A sealant shut-off valve lies on its side. Its end piece turns the flow from the valve's axis down into the nozzle, and clamps the valve seat. 300 are needed a year.

Datum: the joint face with the 33 mm round valve body, and the valve's axis. The body has a 12 mm bore, in which the seat's outer face lies 2 mm beyond the joint; an O-ring 12 x 1.5 in a 15.8 mm recess, 1.15 mm deep, seals the joint, and behind the recess the bore begins with a 0.4 mm lead-in. Two M3 threads in the body, 8 mm deep, stand level with the axis, 23 mm apart. The nozzle's axis is 17 mm from the joint, pointing down. Its 10 mm shoulder stops 15 mm below the valve's axis; above the shoulder it has an M8 x 1 stub 11 mm long and an O-ring 6.5 x 1.5. Sealant reaches 6.9 bar, and the closing needle pushes the seat against this piece with 121 N.

The piece continues the round body, so it is turned from 6061-T6 bar to 33 mm diameter and 38 mm length, then cross drilled and anodised.

A spigot 11.9 mm in diameter and 2 mm long enters the body's bore. It presses on the seat, which then needs no thread of its own. It hardly centres the head: the recess and the lead-in take up 1.55 mm and its own chamfer 0.3 mm, so only 0.15 mm of its full diameter lies in the bore. The screws' 3.4 mm holes keep the head within 0.2 mm of the axis, which is enough for a 4.5 mm passage behind the seat's 3 mm bore. A 4.5 mm passage runs along the axis and meets the nozzle's bore 17 mm from the joint.

The nozzle screws up into an M8 x 1 thread. A flat-bottomed 12.5 mm recess gives its shoulder a true face on the round side, and a 9 mm seat above holds the O-ring. The seat's lead-in opens to 9.6 mm, so the 10 mm shoulder bears on a ring only 0.2 mm wide, or 6.2 mm². Tightened by hand to 0.5 N m, the nozzle presses on it with about 310 N, or 50 MPa, which it bears. At 3 N m it would be 300 MPa, above the alloy's yield point of 276 MPa, so no spanner or pliers may be used unless the nozzle gets a 12 mm shoulder.

Two M3 screws carry the needle's 121 N and the pressure on the joint's seal, 0.69 MPa x 196 mm² = 135 N. That is 128 N each, or 25 MPa. Their heads are sunk 14 mm, so 30 mm screws reach 6 mm into the body.

CAD program (CadQuery, mm):

```python
"""Valve head. The origin is on the valve's axis in the joint face; +z points into the valve body, and -y is down, toward the nozzle."""

import cadquery as cq

CLEAR = {3: 3.4, 4: 4.5, 5: 5.5, 6: 6.6}
COUNTERBORE = {3: 6.5, 4: 8, 5: 10, 6: 11}
VALVE_D = 33
VALVE_SEAM = -20
VALVE_HEAD_L, VALVE_HEAD_SCREWS, NOZZLE_X, NOZZLE_SEAT = 38, 23, -37, 15
PASSAGE = 4.5
NOZZLE_D = 10
NOZZLE_STUB = 11


def turn(profile):
    """Revolves a list of (diameter, z) about z."""
    points = [(d / 2, z) for d, z in profile]
    return cq.Workplane("XZ").polyline(points).close().revolve(360, (0, 0, 0), (0, 1, 0))


n, out = VALVE_HEAD_L, NOZZLE_X - VALVE_SEAM
head = turn([(0, -n), (VALVE_D - 2, -n), (VALVE_D, 1 - n), (VALVE_D, -0.5), (VALVE_D - 1, 0), (11.9, 0), (11.9, 1.7), (11.3, 2), (PASSAGE, 2), (PASSAGE, out), (0, out)])
head = (
    head.copyWorkplane(cq.Workplane("XZ", origin=(0, -VALVE_D / 2, out)))
    .pushPoints([(0, 0)])
    .hole(NOZZLE_D + 2.5, VALVE_D / 2 - NOZZLE_SEAT)
)
head = (
    head.copyWorkplane(cq.Workplane("XZ", origin=(0, -NOZZLE_SEAT, out)))
    .pushPoints([(0, 0)])
    .cskHole(9, 9.6, 90, 2.2)  # for an O-ring 6.5 x 1.5, with its lead-in
    .pushPoints([(0, 0)])
    .hole(8, NOZZLE_STUB + 1.5)  # M8 x 1 outlet
    .pushPoints([(0, 0)])
    .hole(7, NOZZLE_SEAT + 3)
)
head = (
    head.faces("<Z")
    .workplane(origin=(0, 0, -n))
    .pushPoints([(-VALVE_HEAD_SCREWS / 2, 0), (VALVE_HEAD_SCREWS / 2, 0)])
    .cboreHole(CLEAR[3], COUNTERBORE[3], 14, n)
)

result = head
```
